Two large angular contact bearings carry the output of a robot-joint reducer. A ring between one of them and its shoulder decides how hard they are preloaded.

- Shoulder: 212 mm outside diameter, on a 200.02 mm seat, with an R2 root between them.
- Bearing inner ring: bore 200, with a 1 mm chamfer toward the shoulder.
- The gap between the two is nominally 1.2 mm, and is measured on every unit.
- The ring must lie flat on the shoulder and stay central by itself while the bearing is pushed on.
- It is clamped for life by the preload and by the bearing's share of a 7,050 Nm tilting moment.
- 1,200 a year, each to its own thickness.

Each unit needs its own thickness, so the ring should be cheap to cut and easy to grind. It is laser cut from hard spring steel strip, which needs no furnace afterwards and so stays flat. Both faces are ground, the plain one last and to the measured gap, nominally 1.2. If that gap is measured with the bearings unloaded, the ring is left thicker by what they yield under the preload; otherwise there would be none.

The R2 root is the difficulty, because a square-edged ring that fitted the seat would ride up on it. The bore is therefore 201.2, with a chamfer 1.6 across and 0.8 deep toward the shoulder. That clears the root by about 0.2 mm sideways, close enough for the root itself to centre the ring. The laser leaves a square edge, so the chamfer is turned and deburred once its own face is ground. Each 0.1 mm ground off that face later would take 0.2 mm off the chamfer's width, and the clearance with it.

The outside matches the shoulder at 212, which leaves 3.8 mm of flat face bearing on it.

The model, in CadQuery:

```python
"""Preload spacer."""

import cadquery as cq

MAIN_BORE = 200
MAIN_SHOULDER = 212
SPACER_T = 1.2  # ground to the preload
SPACER_BORE, SPACER_EDGE = MAIN_BORE + 1.2, (1.6, 0.8)  # the chamfer, across and deep, clears the shoulder's R2 root, which centres the spacer

across, deep = SPACER_EDGE
spacer = (
    cq.Workplane("XZ")
    .polyline([
        (SPACER_BORE / 2, deep),
        (SPACER_BORE / 2 + across, 0),
        (MAIN_SHOULDER / 2, 0),
        (MAIN_SHOULDER / 2, SPACER_T),
        (SPACER_BORE / 2, SPACER_T),
    ])
    .close()
    .revolve(360, (0, 0, 0), (0, 1, 0))
)

result = spacer
```
